Inside a robot arm's elbow, one part must hold motor, brake and input bearings in line behind a strain wave reducer. Depths in mm run back from the reducer's rear face.

- Housing: bore 70.02, with a shoulder at depth 13. Behind it the bore is 59.6.
- Reducer: 70 in diameter. Six M3 screws on a 64 circle pass through it and through this part into the housing, with 3 kN each.
- The reducer's turning parts, up to 49 in diameter, begin at depth -0.5 and need free room.
- Two ball bearings 10 x 19 x 5, side by side from depth 2 to 12.
- Motor stator: a plain ring 50 in diameter, depth 13.5 to 31.5.
- Brake: flange 59 in diameter at depth 33, with three M2.5 screws on a 54.4 circle and a centring spigot of 50, 1.3 long.
- Joint torque 40 N m at peak; brake 0.5 N m.
- 25 a year.

Bearings, stator and brake must share one axis, so they get one turned part instead of a stack. 6061 bar suits the lathe and carries the stator's heat into the housing.

The front is a disc 13 mm thick and 69.95 mm across, clamped between reducer and housing shoulder. The joint's torque crosses its faces by friction: 6 x 3,000 N x 0.15 x 0.032 m = 86 N m, against 40.

A recess 58 mm wide and 2 mm deep clears the reducer's turning parts. Behind it a 19 mm seat takes both bearings against a 1.5 mm lip.

The back is a cup 59 mm outside, bored 50.04 mm for the stator and its glue. The bore runs 1.5 mm past the stator, so the brake's spigot centres in the same bore. The wall is 4.5 mm thick, just enough for three M2.5 threads in its rim.

Turning takes two chuckings; the screw holes are drilled in a jig.

The model, in CadQuery:

```python
"""Elbow carrier."""

from math import cos, radians, sin
import cadquery as cq


def ring(radius, count, start=0):
    """The points of a bolt circle."""
    return [polar(radius, start + 360 * k / count) for k in range(count)]


def polar(radius, angle, centre=(0, 0)):
    return centre[0] + radius * cos(radians(angle)), centre[1] + radius * sin(radians(angle))


PITCH = {2: 0.4, 2.5: 0.45, 3: 0.5, 4: 0.7, 5: 0.8, 6: 1, 8: 1.25}
CLEAR = {2: 2.4, 2.5: 2.9, 3: 3.4, 4: 4.5, 5: 5.5, 6: 6.6}
LEAD = 0.4  # lead-in chamfer
SEAT = 0.01
SLIP = 0.05
SHAFT_BEARING = (10, 19, 5)
ELBOW_GEAR = dict(d=70, ring=ring(32, 6), room=(58, 2), bearing=SHAFT_BEARING, carrier=13)  # size 20
STATOR = (30.6, 50, 18)
STATOR_Z = -31.5
CUP = (59, -33)
BRAKE_SCREWS = ring(27.2, 3, 30)


def tapped(body, plane, points, m, depth):
    """Blind threads along the plane's normal, with their core holes three pitches deeper."""
    for d, deep in ((m, depth), (m - PITCH[m], depth + 3 * PITCH[m])):
        body = body.cut(cq.Workplane(plane).pushPoints(points).circle(d / 2).extrude(deep))
    return body


def make_elbow_carrier():
    """Carries the input shaft's bearings, the stator in its cup and the brake on the cup's rim. z = 0 is the reducer's rear face, and depths run toward -z."""
    g = ELBOW_GEAR
    r, carrier = (g["d"] - SLIP) / 2, g["carrier"]
    cup, rim = CUP[0] / 2, CUP[1]
    stator, floor = STATOR[1] / 2 + 0.02, STATOR_Z + STATOR[2]
    room, deep = g["room"]
    seat, lip = (g["bearing"][1] - SEAT) / 2, 1.5
    clip = -deep - 2 * g["bearing"][2]

    # Half a section (r, z) to revolve
    profile = [
        (stator, floor),
        (stator, rim + LEAD),
        (stator + LEAD, rim),
        (cup - LEAD, rim),
        (cup, rim + LEAD),
        (cup, -carrier),
        (r - LEAD, -carrier),
        (r, -carrier + LEAD),
        (r, -LEAD),
        (r - LEAD, 0),
        (room / 2, 0),
        (room / 2, -deep),
        (seat + 0.3, -deep),
        (seat, -deep - 0.3),
        (seat, clip),
        (seat - lip, clip),
        (seat - lip, floor),
    ]
    body = cq.Workplane("XZ").polyline(profile).close().revolve(360, (0, 0), (0, 1))

    body = body.cut(cq.Workplane("XY").pushPoints(g["ring"]).circle(CLEAR[3] / 2).extrude(-carrier))
    return tapped(body, cq.Plane.named("XY", origin=(0, 0, rim)), BRAKE_SCREWS, 2.5, 7)


result = make_elbow_carrier()
```
